Contact pads for a three-pole breaker, 480 V and 30 A. Each pole has a fixed and a moving pad, and one design should serve both places: 18,000 a year.

Lengths in mm from the pad's centre, which lies 60 from the axis that the moving blade's carrier swings about.
- Fixed side: a copper tongue, 5 wide and 2.5 thick, from 11 behind the centre to 9.5 ahead.
- Moving side: the edge of a copper blade, 3 thick, with a flat land from 6 behind the centre to 3.5 ahead.
- A spring presses the pads together with about 7 N (estimate). After they touch, the carrier turns 1.5° further, so that the spring can follow wear.
- The pads carry 30 A continuously in 40 °C air, and draw an arc at each opening.
- They must resist welding with 65 kA available.

Every opening draws an arc across these faces, so the pad is a tungsten contact metal, with silver in place of the usual copper: the tungsten resists erosion and welding, and the silver carries the current and oxidises less in air. Such a mix is pressed from powder and sintered, which also gives a finished block at 18,000 a year. The pads are brazed to the copper.

The pad measures 5 × 6 × 2 mm. Its 5 mm width fills the tongue and overhangs the blade by 1 mm on each side, so a blade that wanders sideways still lands on the pad. The 6 mm length fits on the blade's land. The face's area doesn't set how well it carries 30 A: the current crosses at a few small spots, whose size depends on the 7 N and the metal's hardness. With about 4 × 10⁻⁸ Ωm and 1.5 GPa (estimates), clean pads have 4 × 10⁻⁸ / 2 × √(π × 1.5 × 10⁹ / 7) = 0.0005 Ω there, which makes 30² × 0.0005 = 0.45 W. Oxide from the arcs adds to this, so the breaker's temperature test must confirm the 30 A.

The thickness follows from wear. The carrier's extra turn can take up 60 × sin 1.5° = 1.6 mm, so even if one pad took all of it, 0.4 mm would remain over the copper.

A plain block with 0.5 mm corner radii fits either side.

The part in FreeCAD (millimetres):

```python
"""Contact."""

import FreeCAD as App
import Part
from FreeCAD import Vector

CONTACT = (5, 6, 2)


wide, long, t = CONTACT
p = Part.makeBox(wide, long, t, Vector(-wide / 2, -long / 2, 0))
upright = [e for e in p.Edges if abs(e.BoundBox.ZLength - t) < 1e-3]
p = p.makeFillet(0.5, upright)

result = p
Part.show(result)
```
